Each digit of a robot hand ends in a flat, tapering pad with eight magnetometers just under it, 1 mm behind the surface. The soft layer over that pad grips toys and lets the chips feel how it is pressed, by 21 N when a straight finger stalls. Measured along the pad from the foot of the joint axis, the face runs from about 15 to 87 mm. It is 45 wide at the near end and 27 wide at 79, its edges are rounded at 2.2, and its far corners at 6. On one side, up to 36 along the pad, all that lies beyond 15 from the middle line belongs to an ear that unscrews to free the joint. The layer is bonded on and gets replaced when worn. Sixty a year are needed and no mould can be made.

The chips read magnetism, so the layer has to carry its own. Silicone with an equal weight of NdFeB powder stays soft enough to move under a fingertip load, and it grips. I cut it with a knife from flat sheet, cast and magnetised through its thickness beforehand, as there is no mould. It is bonded on with north outward; the outline fits either way up, so the sheet's north side is marked before cutting.

At 2 thick it keeps the magnets near the chips and still has depth to deform. It runs from 15.5 to 85 along the pad and narrows from 40 to 23.2 wide at 79, which keeps it almost wholly on the flat and off the rounded edges, where it would lift. A strip up to 5 wide lies over the removable ear. It gets no adhesive, so that the ear still comes off, and it may lift there. The end steps in to 16 wide and narrows to 14, inside the pad's rounded corners. Corners of 0.5 to 1 radius make peeling less likely.

The part in CadQuery (millimetres):

```python
"""Tip skin."""

import cadquery as cq

SKIN_T = 2
TIP_SKIN = ((15.5, 20, 1), (79, 11.6, 1), (79.5, 8, 0.5), (85, 7, 1))  # x, half width, corner

corners = [*[(x, -y, radius) for x, y, radius in TIP_SKIN], *TIP_SKIN[::-1]]

skin = cq.Workplane("XY").polyline([corner[:2] for corner in corners]).close().extrude(SKIN_T)
for x, y, radius in corners:
    skin = skin.edges(cq.selectors.NearestToPointSelector((x, y, SKIN_T / 2))).fillet(radius)

result = skin
```
